Two side supports hold the flight camera in a quadcopter's nose and shield it from shaking. Use one shape for left and right; that makes 1,600 a year.

Work in side view: y along the frame with the nose at -y, z up from the floor's top face. The deck's underside is at z = 30. The floor has a slot 2 mm wide from y -65.4 to -59.4, the deck one from -66 to -62.4. Both plates are 2.5 mm thick, and the slots are centred 11 mm either side of the middle. A 5 mm post stands just ahead, centred at y = -69.3.

The camera is 19 mm wide and high, with one M2 screw in each side. It reaches 10 mm behind the screws, must tilt from 0 to 45 degrees without touching the floor, and should slide fore and aft a little. The supports should stand up by themselves before the deck goes on.

With slots centred at 11 mm and a 19 mm camera between, each support is 3 mm thick. Moulded TPU damps the shake. The piece is symmetrical about its middle plane, where the mould parts, so one shape fits both sides.

Tilt sets the screw height. At 45 degrees the camera's rear corner drops (10 + 9.5) x 0.707 = 13.8 mm, so the screw slot is at z = 14.2. It is 2 mm high and 10.6 mm long, which gives the fore-and-aft adjustment.

The body is 30.2 mm tall for a 30 mm space, so the deck clamps it. Tabs at top and bottom are 0.1 mm oversize all round and hold it upright until then. They are 2.2 mm long, so they end inside the plates, and have 0.5 mm chamfers to find the slots.

The front edge is at y = -66.7, 0.1 mm behind the post. The back reaches out only round the screw slot and is cut away above it.

CAD program (build123d, mm):

```python
"""Camera cheek. Drawn flat: x runs along the frame, y up from the lower plate. It is taller than the posts, so the deck screws clamp it; its tabs are tight in their slots."""

from build123d import *

LONG_POST = 30
CORNER_R = 1.2
DRAFT = 1  # degrees; seats that grip have none
SQUEEZE = 0.1  # by which a soft face is drawn into what it grips
LEAD_IN = 0.5
CHEEK_T = 3
CHEEK_FRONT = -66.7
CHEEK_FOOT_TAB, CHEEK_TOP_TAB = (-65.4, -59.4), (-66, -62.4)
TAB_SLOT_W, TAB_H = 2, 2.2
CHEEK_BACK = [(-58, -SQUEEZE, 0), (-55.2, 7.4, 1), (-51.6, 7.4, 1), (-47.4, 13.4, 3), (-47.4, 16.4, 3), (-50, 19.4, 1), (-61.4, 19.4, 1), (-61.4, LONG_POST + SQUEEZE, 0)]
CHEEK_SLOT_AT, CHEEK_SLOT_L, CHEEK_SLOT_W = (-58.6, 14.2), 10.6, 2  # from 0 to 45 degrees, a camera that reaches 10 behind its screws clears the floor


def profile(corners, radius=CORNER_R):
    """A flat shape with rounded corners; a corner's third number is a radius of its own."""
    points = [corner[:2] for corner in corners]
    if sum(a[0] * b[1] - b[0] * a[1] for a, b in zip(points, points[1:] + points[:1])) < 0:
        points.reverse()
    radii = {corner[:2]: (*corner, radius)[2] for corner in corners}
    with BuildSketch() as shape:
        Polygon(*points, align=None)
        for r in sorted(set(radii.values()) - {0}):
            vertices = shape.vertices()
            fillet([vertices.sort_by_distance(point)[0] for point in points if radii[point] == r], r)
    return shape.sketch


def tab_section(tab, grow=0):
    with BuildSketch() as section:
        SlotOverall(tab[1] - tab[0] + 2 * grow, TAB_SLOT_W + 2 * grow)
    return section.sketch


with BuildPart() as cheek:
    with BuildSketch():
        add(profile([(CHEEK_FRONT, LONG_POST + SQUEEZE, 0), (CHEEK_FRONT, -SQUEEZE, 0), *CHEEK_BACK]))
        with Locations(CHEEK_SLOT_AT):
            SlotOverall(CHEEK_SLOT_L, CHEEK_SLOT_W, mode=Mode.SUBTRACT)
    extrude(amount=CHEEK_T / 2, both=True, taper=DRAFT)
    for tab, y, way in ((CHEEK_FOOT_TAB, 0, -1), (CHEEK_TOP_TAB, LONG_POST, 1)):
        with BuildSketch(Plane((sum(tab) / 2, y, 0), x_dir=(1, 0, 0), z_dir=(0, way, 0))):
            add(tab_section(tab, SQUEEZE))
        extrude(amount=TAB_H)
        chamfer((cheek.faces().filter_by(Plane.XZ).sort_by(Axis((0, 0, 0), (0, way, 0)))[-1]).edges(), LEAD_IN)

result = cheek.part
```
